In each side frame of a folding wheelchair, a vertical member joins the top rail to the lower rail at the front and carries the swing-away footrest. Measured down from the underside of the top rail (22 mm wide, 34 mm high, corners rounded to 9 mm), the axis of the lower rail (22 mm wide, 30 mm high, with the same corners) arrives from behind at 142 mm, climbing forward at 30 degrees; two 6 mm footrest lugs sit at 25 and 111 mm, with their pivot 33 mm ahead of the member's axis and the footrest's bearings centred 19 mm above them; and a caster stay arrives from outboard at about 135 mm. The footrest carries 300 N, 260 mm ahead of its pivot, everything is welded on, and 600 are needed a year.

The footrest's 300 N at 260 mm reaches this member as a couple: 300 x 260 / 86 = 907 N forward at the upper bearing and back at the lower, each 19 mm above its lug. The lower lug also carries the 300 N itself, 33 mm ahead of the axis. Held at the two rails, 142 mm apart, the member sees about 27 N m, just above the lower lug.

I use round 6061-T6 tube, 25 x 2 mm. Its 770 mm³ puts that at about 34 MPa, which leaves room for sideways load and knocks. A round tube also takes the rail, the lugs and the stay from three directions with simple copes in those parts.

The piece is sawn 176 mm long, with one cope. The tube is wider than the rail, so its top must lap the rounded underside. A 24 mm cutter follows those corners and leaves under 1 mm of gap in the middle, which a weld fills. The foot is cut square 171 mm below the rail, 29 mm past the lower rail's axis. It stays open, so the hollow vents during welding, and takes a plug later. The lower rail's underside meets the back of the tube 12.5 x tan 30° + 15 / cos 30° = 24.5 mm below that rail's axis, which leaves 4.5 mm of tube for the weld. A foot only 23 mm past the axis would end 1.5 mm short of the underside, and the weld there would have nothing to land on.

The part in build123d (millimetres):

```python
"""Front upright. Z runs up the tube's axis and X forward; the top rail's underside lies at z = 135."""

import math
from collections import namedtuple
from functools import cache
from build123d import *

WALL = 2
RAIL_W, RAIL_R, RAIL_COPE_D = 22, 9, 24
TOP_H = 34
TOP_Z = 152
UPRIGHT_D = 25
UPRIGHT_FOOT = -36
Hole = namedtuple("Hole", "at along d depth tap ream sink pointed", defaults=(0, False, 0, False))  # tap: depth of thread; sink: countersink across; pointed: ends in the drill's cone
X = Vector(1, 0, 0)


def tan(degrees):
    return math.tan(math.radians(degrees))


def xz(x, z, y=0):
    return Vector(x, y, z)


def ring(d, wall):
    with BuildSketch() as section:
        Circle(d / 2)
        if wall < d / 2:
            Circle(d / 2 - wall, mode=Mode.SUBTRACT)
    return section.sketch


def drill(*holes):
    sinks = [Solid.make_cone(h.sink / 2 + 1, h.d / 2, (h.sink - h.d) / 2 + 1, Plane(h.at - h.along, z_dir=h.along)) for h in holes if h.sink]
    points = [Solid.make_cone(h.d / 2, 0, h.d / 2 / tan(59), Plane(h.at + h.along * h.depth, z_dir=h.along)) for h in holes if h.pointed]
    for cutters in filter(None, (sinks, points, [Solid.make_cylinder(h.d / 2, h.depth, Plane(h.at, z_dir=h.along)) for h in holes])):
        add(cutters, mode=Mode.SUBTRACT)


def across(at, along, d, width, **more):
    """A hole through a width whose middle is at."""
    return Hole(Vector(at) - Vector(along) * (width / 2), Vector(along), d, width, **more)


RAIL_BOTTOM = TOP_Z - TOP_H / 2
RAIL_SEAT = RAIL_R + math.sqrt((RAIL_COPE_D / 2 - RAIL_R) ** 2 - (RAIL_W / 2 - RAIL_R) ** 2)  # a cope's axis lies this deep in the rail
UPRIGHT_TOP = RAIL_BOTTOM + 5
UPRIGHT_COPE = across(xz(0, RAIL_BOTTOM + RAIL_SEAT), X, RAIL_COPE_D, 2 * UPRIGHT_D)


@cache
def make_front_upright():
    with BuildPart() as tube:
        extrude(Plane.XY.offset(UPRIGHT_FOOT) * ring(UPRIGHT_D, WALL), UPRIGHT_TOP - UPRIGHT_FOOT)
        drill(UPRIGHT_COPE)
    return tube.part


result = make_front_upright()
```
